The drive carrier of a pipe crawler hangs on links from a bracket with two upright cheeks. Your piece joins those cheeks to the frame.

Heights are above the frame's centre line. The frame gives a flat, upright face, 16 mm thick, reaching 75 mm to each side of the middle from 91 upwards. It will be drilled to your pattern. The cheeks stand square to it, 12 thick, with their outer faces 150 apart, from 91 to 192 high. Link pins cross them at 111 and 174, 21 mm behind your piece. The links run outside the cheeks, centred 80 mm to each side of the middle.

When the wheels pull or brake with 2 kN at the top of the pipe, the upper pins pull away from the frame with 5.1 kN in all, and the lower ones push with 3.1. It reverses with direction. The carrier must come off for service. 40 a year, outdoors.

Since the carrier has to come off, the cheeks are welded to a plate and the plate is bolted to the frame. It is S235, laser-cut, 150 x 101 mm, just the outline of the two cheeks.

Four M10 bolts in 11 mm holes hold it. I put them at heights of 114 and 172, within 3 mm of the link pins, so each row takes its own pair's pull with hardly any lever. Sideways they stand at 40 mm from the middle. That leaves 23 mm to the cheeks' inner faces, enough for a spanner.

The links pull 40 mm outside the bolts, and that lever bends the plate. Each upper link pulls with 2.55 kN, so about 103 N m acts on a strip some 50 mm high. At 10 mm thick it has 50 x 10²/6 = 833 mm3, and the stress is 123 MPa, about half of S235's yield. With 6 mm it would be 343, well past it.

The part in build123d (millimetres):

```python
"""Bracket base. X runs across the frame, Y up from its centre line, and Z away from its face."""

from functools import cache
from build123d import *

PLATE = 10  # thickness
CLEAR = {5: 5.5, 6: 6.6, 8: 9, 10: 11, 12: 13.5, 16: 17.5}
SIDE_Y, SIDE_T = 60, 15
OUTSIDE_Y = SIDE_Y + SIDE_T
BRACKET_Z = (91, 192)
BRACKET_BOLTS = [(y, z) for y in (-40, 40) for z in (114, 172)]


def holes(d, points):
    with Locations(*points):
        Circle(d / 2, mode=Mode.SUBTRACT)


@cache
def make_bracket_base():
    with BuildPart() as base:
        with BuildSketch():
            with Locations((0, BRACKET_Z[0])):
                Rectangle(2 * OUTSIDE_Y, BRACKET_Z[1] - BRACKET_Z[0], align=(Align.CENTER, Align.MIN))
            holes(CLEAR[10], BRACKET_BOLTS)
        extrude(amount=PLATE)
    return base.part


result = make_bracket_base()
```
